Design the blade for the drone's clockwise rotors, two to a rotor, with its tip 610 mm from the shaft. It folds about a 15 mm pin that stands 31 mm from the shaft, in a gap that leaves 19 mm for its root; the opposite blade's pin is 62 mm away. The root encloses a finished insert: a bronze ring 19 mm across and 19 mm high, in a flat core of PA6-GF30 that is 6.3 mm thick and runs from 19 mm inboard of the pin to 62 mm outboard. At 3,300 rpm the blade lifts 215 N and pulls outward with about 6.5 kN, in sun, rain and pesticide. We need 8,000 a year at a price that leaves no room for handwork.

With 8,000 a year and no handwork, the blade is injection moulded, in the core's own PA6-GF30 so that the two fuse. Our moulder fills about 6.3 mm solid in one shot. The 19 mm eye therefore gets some 6.35 mm of melt on each side of the core, and the blade outboard of the neck stays at about 6.5 mm or less.

The eye is 44 mm wide, which leaves 18 mm to the other blade's. It runs out into the neck without a step. The thinnest part of the neck has about 320 mm², so the pull alone gives 20 MPa. The blade leaves the root at 1.8°, close to the line of pull and lift (215 / 6,500 is 1.9°), which keeps bending out of the neck.

The chord is widest, 84 mm, at 177 mm from the shaft, where the pitch is 19°; it falls to 6.5° at the tip. Near the root the section is full, for stiffness in torsion. Further out only the nose is thick, which brings the mass forward against flutter. That still has to be whirled.

CAD program (CadQuery, mm):

```python
"""Blade CW. The origin is on the pin's axis, 31 mm from the shaft, at half the root's height; x points out along the blade, and z up."""

import math
import cadquery as cq

SIDES = (1, -1)
ROTOR_R, BLADE_BOLT, BLADE_ROOT_R, BLADE_ROOT_T, TIP_RISE = 610, 31, 22, 19, 35


def sin(degrees):
    return math.sin(math.radians(degrees))


def cos(degrees):
    return math.cos(math.radians(degrees))


def tan(degrees):
    return math.tan(math.radians(degrees))


BUSH_D = 15
BLADE_NECK, CONING = 44, 1.8  # where the eye has run out; the blade leaves it along the line of its pull and lift, and curves up from there
BLADE_GATE, CORE_GATE, GATE_STUB = (5, 4), (4, 3), 0.1  # the eye has a flat for its gate
LINER_D, LINER_GROOVE = 19, (18, 3)  # a bronze liner is moulded into the eye, and keyed by a groove: its floor and width
CORE_SKIN, CORE_T, CORE_END = 3, 6.3, (62, 21, 2)  # the root's first shot: the skin round its edge, its thickness, and its end's place, half width and thickness
BLADE_ROWS = [  # distance from the pin, chord, leading edge, thickness, pitch, share of the chord that is thick
    (14, 43, 21.5, 16, 0, 1), (26, 43, 21.5, 16, 0, 1), (BLADE_NECK, 47, 23.5, 11, 0, 1), (64, 54, 26, 6.4, 0, 1), (82, 64, 26, 6.4, 7, 1), (102, 73, 26, 6.2, 14, 1), (124, 82, 26, 6.2, 18.5, 0.9),
    (146, 84, 27, 6.2, 19, 0.8), (180, 83, 27, 6.2, 17.5, 0.7), (230, 78, 26, 6.2, 15, 0.6), (300, 71, 24, 6.2, 12.5, 0.5), (380, 61, 21, 6.2, 10, 0.45), (460, 50, 17, 6, 8.5, 0.45),
    (520, 41, 12, 5, 7.5, 0.45), (552, 33, 6, 4, 7, 0.45), (570, 23, -3, 2.8, 6.7, 0.5), (ROTOR_R - BLADE_BOLT, 12, -11, 2, 6.5, 0.6),
]  # fmt: skip


def blade_chord(row):
    """Leading and trailing edge of a row."""
    x, chord, lead, _, pitch, _ = row
    start = BLADE_ROWS[1][0]
    out, span = max(x - start, 0), ROTOR_R - BLADE_BOLT - start
    rise = out * tan(CONING) + (TIP_RISE - span * tan(CONING)) * (out / span) ** 3
    return [cq.Vector(x, y, rise + y * tan(pitch)) for y in (lead, lead - chord)]


def blade_section(row):
    """Full toward the root, which makes the blade stiff in torsion. Further out only its nose is thick, which brings the mass near the lift."""
    nose, tail = blade_chord(row)
    *_, t, pitch, thick = row
    if pitch:
        t, along = t / cos(pitch), (0, thick / 4, 0.9 * thick, 0.9 * thick, thick, 1)
        sides = (0.8 * t, 0.6 * t, 1.04 * t, 1, 1, 1), (-0.55 * t, -0.38 * t, -0.46 * t, -0.6, -0.6, -0.6)
    else:  # the neck is flat, with round edges
        along, sides = (0, 0, 0.3, 0.7, 1, 1), [[s * 0.508 * t] * 6 for s in SIDES]
    return cq.Wire.assembleEdges(
        [cq.Edge.makeBezier([nose, *(nose + (tail - nose) * f + cq.Vector(0, 0, h) for f, h in zip(along, side)), tail]) for side in sides]
    )


def make_blade_liner():
    r, half, (floor, wide) = LINER_D / 2, BLADE_ROOT_T / 2, LINER_GROOVE
    upper = [(floor / 2, wide / 2), (r, wide / 2), (r, half), (BUSH_D / 2, half)]
    return (
        cq.Workplane("XZ")
        .polyline([*upper, *((x, -z) for x, z in reversed(upper))])
        .close()
        .revolve(360, (0, 0, 0), (0, 1, 0))
    )


def core_body():
    """The middle layer of eye and neck; its liner holds it in the second mould."""
    r, (end, wide, tip), start, half = BLADE_ROOT_R - CORE_SKIN, CORE_END, BLADE_ROWS[1][0], CORE_T / 2
    lift = (end - start) * tan(CONING)
    profile = (
        cq.Sketch()
        .arc((-r, 0), (-r * cos(45), -r * sin(45)), (0, -r))
        .segment((start, -r))
        .segment((end, -wide))
        .segment((end, wide))
        .segment((start, r))
        .segment((0, r))
        .arc((0, r), (-r * cos(45), r * sin(45)), (-r, 0))
        .assemble()
        .vertices(">X")
        .fillet(4)
    )
    wedge = (
        cq.Workplane("XZ")
        .polyline([(-2 * r, half), (start, half), (end + 1, lift + tip / 2), (end + 1, lift - tip / 2), (start, -half), (-2 * r, -half)])
        .close()
        .extrude(2 * r, both=True)
    )
    return (
        cq.Workplane("XY")
        .placeSketch(profile)
        .extrude(half, both=True, taper=2)
        .intersect(wedge)
        .union(cq.Workplane("XY", origin=(1 - r, 0, 0)).box(2, *CORE_GATE))
        .cut(cq.Workplane("XY").cylinder(2 * BLADE_ROOT_T, BUSH_D / 2))
    )


def first_shot():
    """The core as it stands in the second mould: with its liner, and the stub of its gate."""
    stub = cq.Workplane("XY", origin=(CORE_SKIN - BLADE_ROOT_R, 0, 0)).box(2 * GATE_STUB, *CORE_GATE)
    return core_body().union(make_blade_liner()).union(stub)


def blade_body():
    """Solid in eye and neck."""
    r, half, neck = BLADE_ROOT_R, BLADE_ROOT_T / 2, BLADE_NECK - 1
    ramp = (  # the eye runs out into the neck without a step
        cq.Workplane("XZ")
        .polyline([(-2 * r, half), (r + 2, half), (neck, 1), (neck, -1), (r + 2, -half), (-2 * r, -half)])
        .close()
        .extrude(2 * r, both=True)
        .edges("|Y")
        .filter(lambda e: abs(e.Center().x - (r + 2)) < 0.1)
        .fillet(40)
    )
    return (
        cq.Workplane("XY")
        .moveTo(-r, 0)
        .threePointArc((-r * cos(45), -r * sin(45)), (0, -r))
        .lineTo(neck, -r)
        .lineTo(neck, r)
        .lineTo(0, r)
        .threePointArc((-r * cos(45), r * sin(45)), (-r, 0))
        .close()
        .extrude(half, both=True, taper=1)
        .intersect(ramp)
        .union(cq.Workplane(obj=cq.Solid.makeLoft([blade_section(row) for row in BLADE_ROWS], True)))
        .union(cq.Workplane("XY", origin=(1 - r, 0, 0)).box(2, *BLADE_GATE))
        .cut(cq.Workplane("XY").cylinder(2 * BLADE_ROOT_T, BUSH_D / 2))
        .mirror("XZ")
    )


result = blade_body().cut(first_shot())
```
